Ten equal pieces form the flared bell of a gramophone horn; design one of them. Each covers 36 degrees and joins its neighbours along both edges, tight enough not to buzz. At the narrow end the ten together slip into an elbow of stainless sheet, 57.3 mm in bore at its mouth and narrowing by 0.12 mm of radius per mm of depth, where they are soldered. The mouth of the bell may be up to 420 mm across and the bell up to 260 mm long beyond the elbow. It stands in living rooms, gets handled, wiped and sometimes pushed at the rim with 25 N, and should be as light as that allows. With 400 gramophones a year, 4,000 pieces are needed.

Four thousand equal pieces a year justify a press tool, and a 36 degree slice is shallow enough to press without undercuts. The sheet is stainless 304, 0.5 mm: it polishes, needs no plating and takes solder. The blank is laser-cut, pressed, trimmed and polished.

The bell grows from 28 mm radius at the throat to 190 mm at mid petal, 232 mm further on. At the seams the mouth is only 185 mm, so the brim is scalloped. A 10 mm tail continues below the throat with the elbow's own taper and 0.15 mm of room for solder.

Each long edge carries half of a lock seam, four layers thick when closed. The hook holds the petals together while solder seals them, and the seam becomes a rib along the bell. The brim is rolled through 300 degrees at 1.5 mm radius, which hides the cut edge between the seams and stiffens the part that gets pushed. At each seam the roll stops 1.1 mm short of the next petal's, and the three inner layers of the lock end in cut sheet, up to 1.8 mm proud of the bell's inner face, where a wiping hand would be cut if they stayed bare. So once the ten are soldered together, these gaps and lock ends are filled with lead-free solder and filed round, to at least 0.5 mm radius. Hooks and rim are closed only when all ten stand on a form.

The model, in FreeCAD:

```python
"""Petal. Lies with its chord along x and its inner face up; hooks and rim are closed once the ten stand together on a form."""

import FreeCAD as App
import Part
from FreeCAD import Vector
from math import atan2, cos, degrees, radians, sin


def polar(r, angle):
    return Vector(r * cos(radians(angle)), r * sin(radians(angle)), 0)


def bearing(v):
    return degrees(atan2(v.y, v.x))


HORN_T = 0.5
SEAM_GAP = 0.1
SOCKET_BORE = 34
HORN_TAPER = 0.12
SEGMENTS = [(33, 10), (30, 30), (34, 48)]  # length, lean from upright
PETALS, LOCK, THROAT_LAP = 10, 1.5, 10  # LOCK: half the width of a lock seam
THROAT_R = SOCKET_BORE / 2 + HORN_TAPER * sum(length for length, _ in SEGMENTS) - HORN_T - 0.15
RIM_CURL = (1.5, 300)  # radius and angle of the rolled edge
BELL = [(THROAT_R, THROAT_R, 0), (36, 35.5, 37), (48, 46.5, 81), (67, 64.5, 126), (94, 91, 168), (129, 129, 199),
        (158, 162, 222), (185, 190, 232)]  # radius at the seam, radius at mid petal, height
PETAL_PLACE = App.Placement(Vector(THROAT_R, 0, 0), App.Rotation(
    Vector(0, 1, 0), -degrees(atan2(BELL[-1][2], BELL[-1][1] - THROAT_R))))
LAYER = HORN_T + SEAM_GAP
TRIM = 1  # extra length of the tail, cut off flat at the end
# The hooks have no roll: once the ten are soldered, their ends at the rim and the gaps in the roll are filled with solder and filed round, radius 0.5 or more
HOOKS = [(1, LOCK - HORN_T, LOCK, 0, 2), (1, LAYER - LOCK, LOCK - HORN_T, 2, 2),
         (-1, LOCK + SEAM_GAP, LOCK + LAYER, 0, 3), (-1, HORN_T - LOCK, LOCK + SEAM_GAP, 3, 3),
         (-1, -LOCK, HORN_T - LOCK, 1, 3), (-1, HORN_T - LOCK, LOCK - LAYER, 1, 1)]


def spline(points):
    curve = Part.BSplineCurve()
    curve.interpolate(points)
    return curve.toShape()


def petal_section(u, across, low=0, high=0, curl=None):
    """The cut along a petal, u from -1 to 1 across it: the tail that laps into the elbow, flare, brim and, with a curl, the rolled edge."""
    turn = 180 / PETALS * u
    plane = App.Placement(polar(across, turn + 90),
                          App.Rotation(polar(1, turn), Vector(0, 0, 1), polar(1, turn - 90), "ZXY"))
    rows = [Vector(mid + (seam - mid) * u * u, z, 0) for seam, mid, z in BELL]
    flare, brim, sides = spline(rows[:-1]), bearing(rows[-1] - rows[-2]), []
    stations = [flare.Curve.parameterAtDistance(flare.Length * k / 8, flare.FirstParameter) for k in range(1, 9)]
    for depth in (-LAYER * high, HORN_T - LAYER * low):
        body = [rows[0] + Vector(depth, 0, 0)]
        body += [flare.valueAt(t) + flare.tangentAt(t).cross(Vector(0, 0, depth)) for t in stations]
        edges = [
            Part.LineSegment(body[0] - Vector(HORN_TAPER, 1, 0) * (THROAT_LAP + TRIM), body[0]).toShape(),
            spline(body),
            Part.LineSegment(body[-1], rows[-1] + polar(depth, brim - 90)).toShape(),
        ]
        if curl:
            centre = rows[-1] + polar(curl[0], brim - 90)
            edges.append(Part.Arc(
                *[centre + polar(curl[0] - depth, brim + 90 - curl[1] * k / 2) for k in range(3)]).toShape())
        sides.append(edges)
    inner, outer = sides
    tail_end = Part.LineSegment(outer[0].Vertexes[0].Point, inner[0].Vertexes[0].Point).toShape()
    rim_end = Part.LineSegment(inner[-1].Vertexes[-1].Point, outer[-1].Vertexes[-1].Point).toShape()
    wire = Part.Wire(inner + [rim_end] + outer[::-1] + [tail_end])
    wire.Placement = PETAL_PLACE.inverse() * plane
    return wire


def petal_strip(side, start, end, low=0, high=0, curl=None):
    """A straight strip along one seam, from start to end across it."""
    section = petal_section(side, start, low, high, curl)
    return Part.Face(section).extrude(section.Placement.Rotation.multVec(Vector(0, 0, start - end)))


def petal_sheet(start, curl):
    """The petal between its seams, with the land that lies under the lock."""
    sections = [petal_section(k / 3 - 1, start - (start + LOCK) * k / 6, curl=curl) for k in range(7)]
    sheet = Part.makeLoft(sections, True, False, False, 8)
    land = petal_strip(1, -LOCK, LOCK - HORN_T, curl=curl)
    return sheet.fuse(land)


part = petal_sheet(LOCK + LAYER, RIM_CURL)
for side, start, end, *layers in HOOKS:
    part = part.fuse(petal_strip(side, start, end, *layers))

below = Part.makeBox(60, 60, 5 * TRIM, Vector(0, -30, -THROAT_LAP - 5 * TRIM))
below.Placement = PETAL_PLACE.inverse()
part = part.cut(below).removeSplitter()

result = part
Part.show(result)
```
